Twenty of these a year: the landing leg of a 215 g quadcopter, one near the tip of each arm.

Take the arm's axis as datum. The arm is a carbon tube, 5 mm outside, running level 81 mm above the floor, and it continues 5 mm past the leg's centre. The leg must stand plumb on it.

At the bottom a soft foot, 11 mm high and 7.8 mm across its top, has a round bore 4.2 mm wide and 7 mm deep. The foot stretches a little. Its top face must take the landing load, not the bottom of its bore.

Worst case: the craft lands on one foot with 6.3 N straight up. Side loads from skidding will sometimes break a leg, so keep it cheap and light. Dry use, 5 to 35 °C.

Buckling sets the thickness. The shank is 4 mm square with 1 mm chamfers. As a column with a free foot, 72 mm long, it buckles at π² × 2000 × 15.7 / (4 × 72²) = 15 N. The same shape at 3 mm would give way at 4.7 N, below the 6.3 N load.

Everything is 4 mm thick, so the leg prints solid and lying flat in PETG, with layers along its whole length. A 9 mm collar, drilled to 5.1 mm, is bonded on the arm. A boss on top takes a small screw that keeps the leg plumb while the epoxy sets. The shank widens to 6 mm across the arm where it meets the collar, since skidding bends it most there.

A cross bar, 8 × 4.5 mm, rests on the foot's top. Below it the shank runs on as a 6.5 mm peg, 0.5 mm short of the bore's bottom. The peg measures 4.5 mm across its corners, so the foot grips it. The bar also has a 1.6 mm eye.

The model, in CadQuery:

```python
"""Leg. The arm runs along x through the origin; collar, shank and cross bar are of one thickness."""

import cadquery as cq

ARM_Z = 81  # height of the arms' axes
ARM_D = 5
BORE_PLAY = 0.1  # room for the epoxy round the arm in its drilled bore
LEAD_IN = 0.4
M2_PILOT = 1.7
LEG_RING_D = 9
LEG_BOSS_W, LEG_BOSS_H = 4, 6.5
LEG_W, LEG_CHAMFER = 4, 1
LEG_ROOT_W, LEG_ROOT_ZS = 6, (-3, -9)  # under the collar
LEG_BAR_W, LEG_BAR_H, LEG_EYE_D = 8, 4.5, 1.6
LEG_PEG_L = 6.5
FOOT_H = 11

bar_z = FOOT_H + LEG_BAR_H / 2 - ARM_Z
root_top, root_bottom = LEG_ROOT_ZS

shank = cq.Sketch().rect(LEG_W, LEG_W).vertices().chamfer(LEG_CHAMFER).reset()
section = cq.Sketch().rect(LEG_W, LEG_ROOT_W).vertices().chamfer(LEG_CHAMFER).reset()

# the shank flares into the collar
root = (
    cq.Workplane("XY", origin=(0, 0, root_bottom))
    .placeSketch(shank, section.moved(cq.Location(cq.Vector(0, 0, root_top - root_bottom))))
    .loft(ruled=True)
)

collar = (
    cq.Workplane("YZ")
    .circle(LEG_RING_D / 2)
    .extrude(LEG_W / 2, both=True)
)
boss = (
    cq.Workplane("YZ")
    .center(0, LEG_BOSS_H / 2)
    .rect(LEG_BOSS_W, LEG_BOSS_H)
    .extrude(LEG_W / 2, both=True)
)
bar = cq.Workplane("XY").box(LEG_W, LEG_BAR_W, LEG_BAR_H).translate((0, 0, bar_z))

leg = (
    cq.Workplane("XY", origin=(0, 0, FOOT_H - LEG_PEG_L - ARM_Z))
    .placeSketch(shank)
    .extrude(ARM_Z - FOOT_H + LEG_PEG_L)
    .union(root)
    .union(collar)
    .union(boss)
    .union(bar)
)

bore_d = ARM_D + BORE_PLAY
result = (
    leg.copyWorkplane(cq.Workplane("ZY", origin=(-LEG_W / 2, 0, 0)))
    .pushPoints([(0, 0)])
    .cskHole(bore_d, bore_d + 2 * LEAD_IN, 90)
    .copyWorkplane(cq.Workplane("YZ", origin=(LEG_W / 2, 0, 0)))
    .pushPoints([(0, 0)])
    .cskHole(bore_d, bore_d + 2 * LEAD_IN, 90)
    .pushPoints([(0, bar_z)])
    .hole(LEG_EYE_D)
    .copyWorkplane(cq.Workplane("XY", origin=(0, 0, LEG_BOSS_H)))
    .pushPoints([(0, 0)])
    .hole(M2_PILOT, LEG_BOSS_H)
)
```
